Shaft of a dicing spindle, up to 50,000 rpm in water mist. Stations in mm rearward from the blade's seat.

- Blade flange: 1:5 taper bore, 10.2 at -10, 14 at 9. An M8 x 0.75 left-hand nut holds it, from -17 to -12. A spanner must hold the shaft ahead of the nut.
- Nose seal bore 16.4, stations 20 to 25.
- Air bearings, bore 32: 39 to 99 and 245 to 305; film 0.012.
- Thrust faces at 310 and 318, air jets on a 42 circle, film 0.015 each. Bore between them 53, behind them 35, and ahead of them 35 from 305 on.
- Motor rotor, bore 16, shrunk on from 338 to 368.
- Two 3 mm brushes press on the rear end at 380, 4.5 off centre. Their well, bore 15.5, surrounds the shaft from 373 on.
- Cutting load 20 N upward at station 0; torque 0.29 N m.
- Goes in from the rear. 120 a year.

The shaft may touch its bearings if air fails, and it runs wet, so it is 440C stainless: turned, hardened, ground and balanced.

One journal diameter, 31.976 mm, runs from 26.5 to the thrust collar. It serves both bearings and keeps the long middle stiff. The 20 N at the blade become 27 N on the front bearing and 7 N on the rear. Whether the first bending speed clears 50,000 rpm has to be proved by a run-up.

The collar is 50 across and 7.97 thick, which leaves 0.015 mm on each face. Its roots have 1.2 mm fillets. The front one grows to 34.4 mm and lies in the 35 mm bore; everything ahead of it passes the 32 mm bores from the rear.

The cone runs on to 11.5, 2.5 mm past the flange's mouth, so the nut can draw the flange up tight. Flats of 5.5 mm on the nose take the spanner. The rotor seat is 16.02 for the shrink fit.

The part in FreeCAD (millimetres):

```python
"""Spindle shaft."""

import FreeCAD as App
import Part
from FreeCAD import Vector

BOTH = (-1, 1)
BARREL_S = 25
COLLAR_S = 310
STATOR_S = 338
JOURNAL_D = 32
NECK_D = 24
AIR_GAP = 0.012
SHAFT_SS, TAIL_D, HOLD_D, HOLD_FLATS, HOLD_L = (-24, 380), 15, 6.8, 5.5, 5
COLLAR_D = 50
COLLAR_T = 8
THRUST_GAP = 0.015
STATOR_L = 30
ROTOR_SEAT = 16
AIR_PORT_S = COLLAR_S + COLLAR_T / 2


def span(size, middle=0):
    return middle - size / 2, middle + size / 2


def block(xs, ys, zs):
    size = [abs(b - a) for a, b in (xs, ys, zs)]
    return Part.makeBox(*size, Vector(min(xs), min(ys), min(zs)))


def turned(profile):
    """A profile of (diameter, z) revolved about z."""
    points = [Vector(d / 2, 0, z) for d, z in profile]
    section = Part.Face(Part.makePolygon(points + points[:1]))
    return section.revolve(Vector(0, 0, 0), Vector(0, 0, 1), 360)


TAPER, TAPER_END = ((10.2, -10), (14, 9)), (14.5, 11.5)  # 1 : 5; the shaft's cone runs on past the flange's mouth, so that the nut can draw it up
JOURNAL, COLLAR_FACES = JOURNAL_D - 2 * AIR_GAP, span(COLLAR_T - 2 * THRUST_GAP, AIR_PORT_S)
COLLAR_FILLET = 1.2
ROTOR_PRESS = 0.02
RUN_OUT = 2.5
CENTRE_D = 3

(front, rear), seat, (nose, tail) = COLLAR_FACES, ROTOR_SEAT + ROTOR_PRESS, SHAFT_SS
shaft = turned([
    (0, nose + 2.6), (CENTRE_D, nose), (HOLD_D, nose), (HOLD_D, nose + HOLD_L), (8, nose + HOLD_L + 0.6), (8, -12), (6.8, -12), (6.8, -10), TAPER[0], TAPER_END, (16, TAPER_END[1] + 0.75),
    (16, BARREL_S + 1), (JOURNAL - 1, BARREL_S + 1), (JOURNAL, BARREL_S + 1.5), (JOURNAL, front), (COLLAR_D, front), (COLLAR_D, rear), (NECK_D, rear),
    (NECK_D, STATOR_S),
    (ROTOR_SEAT - 1, STATOR_S), (ROTOR_SEAT - 1, STATOR_S + RUN_OUT),  # the grinding wheel runs out here, behind the hardened length
    (seat, STATOR_S + RUN_OUT), (seat, STATOR_S + STATOR_L), (TAIL_D, STATOR_S + STATOR_L + 2), (TAIL_D, tail), (CENTRE_D, tail), (0, tail - 2.6),
])
collar_roots = [
    e for e in shaft.Edges
    if isinstance(e.Curve, Part.Circle)
    and front - 1 < e.CenterOfMass.z < rear + 1
    and e.Curve.Radius < COLLAR_D / 2 - 1
]
shaft = shaft.makeFillet(COLLAR_FILLET, collar_roots)
for s in BOTH:  # a spanner holds the shaft here, ahead of the flange's nut, while that nut is turned
    shaft = shaft.cut(block((s * HOLD_FLATS / 2, s * HOLD_D), span(HOLD_D), (nose, nose + HOLD_L)))

result = shaft
Part.show(result)
```
